This pinion sits on a small toy motor and drives a crown gear at right angles. Distances are measured along the motor's shaft from the crown gear's axle.

- The shaft is 2.0 mm thick and ends at 2.9 mm. It is knurled near the motor, only from 8.0 mm on, and is 2.05 mm across the knurl. The motor's nose begins at 10.8 mm.
- The crown gear has 28 teeth of module 0.5, and the reduction is 3.5. Its teeth lie between radii of 6.6 and 7.6 mm. Their tips are 1.7 mm from the shaft's axis, their roots 2.85 mm.
- Speed is 8,200 rpm at 0.4 mN m, with up to 0.9 mN m when the drive's clutch slips.
- It must never slip on the shaft or split with age.
- It runs greased, indoors.
- 100,000 a year are needed.

Tooth load is no problem here: 0.9 mN m at a 2 mm pitch radius is under 0.5 N. The danger is splitting. With 8 teeth of module 0.5, only about 0.5 mm of wall is left between the tooth roots and a 2 mm shaft. A press fit there would keep that thin wall under tension for life.

So grip and teeth are separated. A hub of 5.6 mm, 2.4 mm long, carries the press fit in a 1.98 mm bore, with a wall of 1.8 mm. Under the teeth the bore is 2.02 mm, and the shaft only slides in.

The hub is too wide to pass the crown's teeth, so it sits beyond the rim, starting 8.0 mm from the axle and 0.4 mm clear. The whole pinion is 7.5 mm long and ends 0.4 mm short of the motor's nose.

It is moulded in acetal, which runs quietly on plastic. The gate lies in a dimple 0.3 mm deep on the hub's end, away from the teeth.

The part in build123d (millimetres):

```python
"""Motor pinion. Its thick hub carries the press fit; under the teeth the shaft only slides in. It goes on until the shaft's end meets the anvil. z = 0 is the toothed end, 2.9 from the crown gear's axle, and z runs toward the motor."""

import math
from functools import cache
from build123d import *

BORE_DRAFT = 0.7
PRESS = 0.02
GATE_DIMPLE_D, GATE_DIMPLE_DEPTH = 1.2, 0.3  # the stub of a gear's gate stays below the face
MODULE, PRESSURE_ANGLE, SHIFT, BACKLASH = 0.5, 20, 0.3, 0.04
MOTOR_TEETH = 8
MOTOR_PINION_LENGTH, MOTOR_HUB_D, MOTOR_HUB_LENGTH, MOTOR_GATE_R = 7.5, 5.6, 2.4, 1.95
SHAFT_D = 2


def polar(centre, distance, degrees):
    return centre[0] + distance * math.cos(math.radians(degrees)), centre[1] + distance * math.sin(math.radians(degrees))


def level(axis, at=0):
    """The sketch plane across an axis. Its coordinates are (y, z), (x, z) or (x, y)."""
    return {"x": Plane.YZ.offset(at), "y": Plane.XZ.offset(-at), "z": Plane.XY.offset(at)}[axis]


def lean(depth, slope=BORE_DRAFT):
    """How far a drafted wall leans over its depth."""
    return abs(depth) * math.tan(math.radians(slope))


def outline(corners, inset=0):
    """A sketch through corners (u, v) or (u, v, radius), moved inward by inset."""
    points = [Vector(*corner[:2]) for corner in corners]
    way = math.copysign(1, sum(p.cross(q).Z for p, q in zip(points, points[1:] + points[:1])))
    moved, radii = [], []
    for before, here, after, corner in zip(points[-1:] + points, points, points[1:] + points[:1], corners):
        a, b = (Vector(0, 0, way).cross(side.normalized()) for side in (here - before, after - here))
        moved.append(here + (a + b) * (inset / (1 + a.dot(b))))
        radius = corner[2] if len(corner) > 2 else 0
        radii.append(radius and max(radius - inset * math.copysign(1, a.cross(b).Z * way), 0.5))
    with BuildSketch() as sketch:
        with BuildLine():
            FilletPolyline(*(moved if way > 0 else moved[::-1]), radius=radii if way > 0 else radii[::-1], close=True)
        make_face()
    return sketch.sketch


def peg(axis, centre, diameter, start, end, inset=0, edge=0, slope=0):
    """A round pad."""
    radius, top = diameter / 2 - inset, end - math.copysign(inset, end - start)
    narrow = radius - lean(top - start, slope)
    return turned(axis, centre, [(0, start), (radius, start), (narrow, top, max(edge - inset, 0)), (0, top)])


def bore(axis, centre, diameter, mouth, end, lead=0.25):
    """A straight hole with a lead-in chamfer."""
    radius, throat = diameter / 2, mouth + math.copysign(lead, end - mouth)
    return turned(axis, centre, [(0, mouth), (radius + lead, mouth), (radius, throat), (radius, end), (0, end)])


def turned(axis, centre, corners):
    """A body of revolution from corners (radius, place along the axis)."""
    with BuildPart() as part:
        revolve(Plane.XZ * outline([(r, -h if axis == "y" else h, *rest) for r, h, *rest in corners]), Axis.Z)
    return level(axis).location * Pos(*centre) * part.part


def gate_dimple(radius, face, way=1):
    """A pin gate lies in it, on +x of a face that looks along z."""
    return peg("z", (radius, 0), GATE_DIMPLE_D, face, face - way * GATE_DIMPLE_DEPTH)


@cache
def teeth_outline(teeth, shift):
    """Involute teeth, the first on +x. Pinions are shifted out and wheels in."""
    angle = math.radians(PRESSURE_ANGLE)
    pitch = MODULE * teeth / 2
    base, root, tip = pitch * math.cos(angle), pitch - MODULE * (1.25 - shift), pitch + MODULE * min(1 + shift, 1.2)

    def half(radius):
        slope = math.acos(min(base / radius, 1))
        at_pitch = (math.pi / 2 + 2 * shift * math.tan(angle)) / teeth - BACKLASH / pitch / 2
        return math.degrees(at_pitch + (math.tan(angle) - angle) - (math.tan(slope) - slope))

    foot = max(base, root)
    rise, fall = ([polar((0, 0), r, way * half(r)) for r in (root, foot, (foot + tip) / 2, tip)] for way in (-1, 1))
    with BuildLine() as tooth:
        for flank in (rise, fall):
            ThreePointArc(*flank[1:])
            if foot > root:
                Line(*flank[:2])
        Line(rise[-1], fall[-1])
        Line(fall[0], polar((0, 0), root, 360 / teeth - half(root)))
    with BuildSketch() as sketch:
        make_face([edge.rotate(Axis.Z, 360 * k / teeth) for k in range(teeth) for edge in tooth.edges()])
    return sketch.sketch


hub = MOTOR_PINION_LENGTH - MOTOR_HUB_LENGTH
with BuildPart() as part:
    extrude(teeth_outline(MOTOR_TEETH, SHIFT), amount=hub)
    add(peg("z", (0, 0), MOTOR_HUB_D, hub, MOTOR_PINION_LENGTH))
    add([bore("z", (0, 0), SHAFT_D - PRESS, MOTOR_PINION_LENGTH, hub, 0.15), peg("z", (0, 0), SHAFT_D + PRESS, 0, hub),
         gate_dimple(MOTOR_GATE_R, MOTOR_PINION_LENGTH)], mode=Mode.SUBTRACT)

result = part.part
```
